This part touches a pallet's wooden corner block to prove that it is there. It hangs under a swinging steel arm.

- The arm is a 4.76 mm plate. One M6 screw, 16 mm long, comes down through it, 109 mm from the turning axis. Parked, that point lies 28.4 degrees outboard of the line of travel.
- The block's face is 58 mm inboard of the axis, give or take 5 mm.
- A switch that reports "no block" closes at 59 degrees of swing. Contact must come clearly earlier.
- Contact zone: 70 to 110 mm above the pallet's underside. The arm's own underside is at 107 mm.
- Push: 28 N, up to 40. Mass: at most 0.2 kg.
- Eight a year.

The switch angle sets the diameter. At 24 mm, the pin meets the farthest block when its centre is 63 − 12 = 51 mm inboard, at 28.4° + asin(51/109) = 56°. That leaves nearly 3° before the switch. A 16 mm pin would touch only at 58.7°, too close to tell apart. Being round, it meets the block in the same way at any angle.

It hangs 34 mm down, from 107 to 73 mm above the pallet's underside. With 40 N at its tip, the joint carries 40 × 34 = 1360 N mm. The arm's rounded end reaches only about 8 mm from the screw's axis, so the pin's rim stands out past it. That leaves a ring 16 mm across that the arm covers all round, less its 6.6 mm hole. Counting on that ring alone, the screw needs 1360 × 8 × 16 / (16² + 6.6²) = 581 N of clamping to keep the joint closed all round. An M6 gives several thousand, so one is plenty. The thread is 14 mm deep, and the screw uses 11 of it.

The pin is turned from free-cutting steel bar and zinc-plated. It weighs 0.12 kg.

The model, in OpenSCAD:

```openscad
// Feeler pin. Z = 0 is its top face, against the arm, 107 mm above the pallet's underside; the pin hangs down from there.

$fn = 96;

LEAD_IN = 0.5;
FEELER_D = 24;
FEELER_L = 34;
FEELER_TAP_D = 6;
FEELER_TAP_DEPTH = 14;
eps = 0.01;

// Cylinder hanging down from Z = 0, chamfered at both ends.
module chamfered_pin(d, l, c) {
    r = d / 2;
    rotate_extrude()
        polygon([
            [0, -l],
            [r - c, -l],
            [r, -l + c],
            [r, -c],
            [r - c, 0],
            [0, 0]
        ]);
}

difference() {
    chamfered_pin(FEELER_D, FEELER_L, LEAD_IN);

    // Plain hole; threads stand at their major diameter.
    translate([0, 0, -FEELER_TAP_DEPTH])
        cylinder(d = FEELER_TAP_D, h = FEELER_TAP_DEPTH + eps);
}
```
